Design the cover of an infrared obstacle sensor that rides on top of a toy quadcopter. The datum is the centre of the joint with the lower half, whose rim is 23.4 × 25.6 mm. The circuit board's top is 3.4 mm below; two 1.4 mm screws come up through it at (−5.2, −7.9) and (5.2, 7.9), ending 1 mm above the datum, and must clamp board and halves together. Four 3 mm emitters look out in the joint's plane, one to each side, tilted 12 degrees up; their axes cross that plane 12.3 mm from the centre, and their 3.8 mm flanges sit 3.9 mm behind that point. On the axis stands a receiver: a base 5.8 mm across from 1.4 to 4.8 mm up, then a 5 mm dome that ends at 10 mm. The dome must see all round, but no light may reach the receiver directly from the emitters inside the head. It will meet walls and ceilings. Quantity: 200,000 a year.

Stray light decides the inside of this part. A sleeve hangs from the roof round the receiver and reaches down to 1 mm below the joint, so the emitters cannot shine directly on any side of it. A sleeve that ended 0.8 mm above the joint would cover the receiver's sides and dome, but not the underside of its base: the emitters' flanges reach 2.7 mm below the joint, and light from there would pass under the sleeve. What passes under the longer one meets its far wall 0.5 mm below the base. The ABS must be coloured with carbon black, which stops infrared; many black dyes let it through. The sleeve's mouth is flared, so that the cover finds the receiver during assembly.

The roof lies 6.5 mm up and has a 5.2 mm hole. The dome stands 3.5 mm proud and sees all round. Unguarded, though, it would be the toy's highest point, so a ceiling would strike it first, and only the receiver's leads, 4.8 mm long, would carry the blow to the board. The roof therefore has four fins between the emitters' directions, 4 mm tall and 1.2 mm thick, that point at the dome and run from 5 to 10 mm off the axis. They meet the ceiling 0.5 mm before the dome does, and hide less than half of it from any side.

Two bosses, 3.2 mm thick, reach down to the board and press it onto the lower half. Each gives the screw 4.4 mm of thread, so the same two screws hold everything.

Walls are 1.1 mm; the ears are solid, up to 2.1 mm thick, and may show a slight sink. The bosses are solid above their holes, and 3.4 mm across where they meet the roof, which will show a sink there; holes 3.7 mm deeper, level with the roof's underside, would lessen it. The mould parts in the joint's plane, and its core forms the upper halves of the four ports, so no slides are needed. Half-tubes surround the two side ports; the stepped crest and rounded ears are styling.

CAD program (CadQuery, mm):

```python
"""Turret hood. Heights count from the floor under the aircraft: the joint, the brief's datum, lies at z = 62."""

import math
import cadquery as cq

WALL = 1.0
SMALL_PILOT = 1.15
SMALL_BOSS = 3.2
LONG_SCREW = (1.4, 8)
HEAD_L, HEAD_W, HEAD_BOTTOM, HEAD_SPLIT, HEAD_TOP = 25.6, 23.4, 56, 62, 68.5  # the emitters stand above the propellers
HEAD_WALL = 1.1
CREST_W, BAND_TOP, EAR_X, EAR_R, EAR_TOP = 19.2, HEAD_SPLIT + 3.3, 12.7, 7.5, HEAD_SPLIT + 4.2
TUBE_D, TUBE_X = 5.1, 13.7
TURRET_SCREWS = [(-5.2, -7.9), (5.2, 7.9)]
TURRET_BOARD_Z = HEAD_BOTTOM + 1.8
EMITTER_ANGLES = (0, 90, 180, 270)
EMITTER_PORT_AT = 12.3
EMITTER_BEHIND = 3.9
EMITTER_TILT = 12  # upward, so that a beam of 10 degrees each way passes over the blades
RECEIVER_BASE = (5.8, 3.4)
SLEEVE_END = HEAD_SPLIT - 1  # low enough to shade the underside of the receiver's base from the emitters' flanges
FIN_AT, FIN = 7.5, (5, 1.2, 4)  # the fins' middle, off the axis; length, thickness, height: 0.5 above the receiver's dome
BOARD_T = 0.8


def pin(at, z0, z1, d, draft):
    """A round boss, d across at z0, that narrows toward z1."""
    far = d - 2 * (z1 - z0) * math.tan(math.radians(draft))
    return cq.Solid.makeCone(d / 2, far / 2, z1 - z0, cq.Vector(*at, z0), cq.Vector(0, 0, 1))


def prism(at, size, z0, z1, draft=1):
    """A rib or pad with this oblong outline at z0, that narrows toward z1."""
    by = (z1 - z0) * math.tan(math.radians(draft))
    return (
        cq.Workplane("XY", origin=(*at, z0))
        .rect(size[0], size[1])
        .workplane(offset=z1 - z0)
        .rect(size[0] - 2 * by, size[1] - 2 * by)
        .loft(ruled=True)
    )


def along_y(foot, top, radius, length, draft_from, draft_to):
    """A body with this half profile, from (x, z) at the foot to (x, z) at the rounded top; its ends lean in, from the first height to the second."""
    return (
        cq.Workplane("XZ")
        .polyline([foot, top, (-top[0], top[1]), (-foot[0], foot[1])])
        .close()
        .extrude(length, both=True)
        .edges("|Y and >Z")
        .fillet(radius)
        .intersect(prism((0, 0), (60, length), draft_from, draft_to, 1.5))
    )


def hood_form(inset=0):
    low = HEAD_SPLIT - bool(inset)
    crest = along_y((CREST_W / 2 - inset, low), (CREST_W / 2 - 0.15 - inset, HEAD_TOP - inset), 1.7 - inset,
                    HEAD_L - 2 * inset, low, HEAD_TOP + 1.5)
    band = along_y((HEAD_W / 2 - inset, low), (HEAD_W / 2 - 0.1 - inset, BAND_TOP - inset), 1.6 - inset,
                   HEAD_L - 0.8 - 2.1 * inset, low, HEAD_TOP + 1.5)
    form = crest.union(band)
    if not inset:
        for side in (1, -1):
            form = form.union(pin((side * (EAR_X - EAR_R), 0), low, EAR_TOP, 2 * EAR_R, 3))
    return form


def emitter_port():
    """The port of the emitter that looks along +x."""
    tilt = math.radians(EMITTER_TILT)
    beam = cq.Plane(origin=(EMITTER_PORT_AT, 0, HEAD_SPLIT), xDir=(0, 1, 0), normal=(math.cos(tilt), 0, math.sin(tilt)))
    return cq.Workplane(beam).workplane(offset=1 - EMITTER_BEHIND).circle(1.55).extrude(6.5)


def side_tube():
    """The upper half of the tube at +x."""
    start = HEAD_W / 2 - 0.6
    return (
        cq.Workplane("YZ", origin=(start, 0, HEAD_SPLIT))
        .moveTo(TUBE_D / 2, 0)
        .threePointArc((0, TUBE_D / 2), (-TUBE_D / 2, 0))
        .close()
        .extrude(TUBE_X - start)
    )


def make_turret_hood():
    hood = hood_form().cut(hood_form(HEAD_WALL))
    for angle in (0, 180):
        hood = hood.union(side_tube().rotate((0, 0, 0), (0, 0, 1), angle))
    for angle in EMITTER_ANGLES:
        hood = hood.cut(emitter_port().rotate((0, 0, 0), (0, 0, 1), angle))

    # A sleeve round the receiver keeps the emitters' own light off it
    hood = hood.union(pin((0, 0), SLEEVE_END, HEAD_TOP - 0.5, RECEIVER_BASE[0] + 2.3, -0.6))
    bore = (
        cq.Workplane("XZ")
        .polyline([
            (0, SLEEVE_END),
            (RECEIVER_BASE[0] / 2 + 0.35, SLEEVE_END),
            (RECEIVER_BASE[0] / 2 + 0.15, SLEEVE_END + 0.3),
            (RECEIVER_BASE[0] / 2 + 0.1, HEAD_TOP - HEAD_WALL),
            (2.6, HEAD_TOP - HEAD_WALL),
            (2.6, HEAD_TOP),
            (0, HEAD_TOP),
        ])
        .close()
        .revolve(360, (0, 0), (0, 1))
    )
    hood = hood.cut(bore)

    for angle in EMITTER_ANGLES:  # fins between the emitters' directions take a ceiling's blow before the dome
        fin = prism((FIN_AT, 0), FIN[:2], HEAD_TOP - 0.5, HEAD_TOP + FIN[2])
        hood = hood.union(fin.rotate((0, 0, 0), (0, 0, 1), angle + 45))

    for at in TURRET_SCREWS:
        hood = hood.union(pin(at, TURRET_BOARD_Z + BOARD_T, HEAD_TOP - 0.5, SMALL_BOSS, -0.6))
    pilots = (
        cq.Workplane("XY", origin=(0, 0, TURRET_BOARD_Z))
        .pushPoints(TURRET_SCREWS)
        .circle(SMALL_PILOT / 2)
        .extrude(HEAD_BOTTOM - WALL + LONG_SCREW[1] + 0.7 - TURRET_BOARD_Z)
    )
    return hood.cut(pilots)


result = make_turret_hood()
```
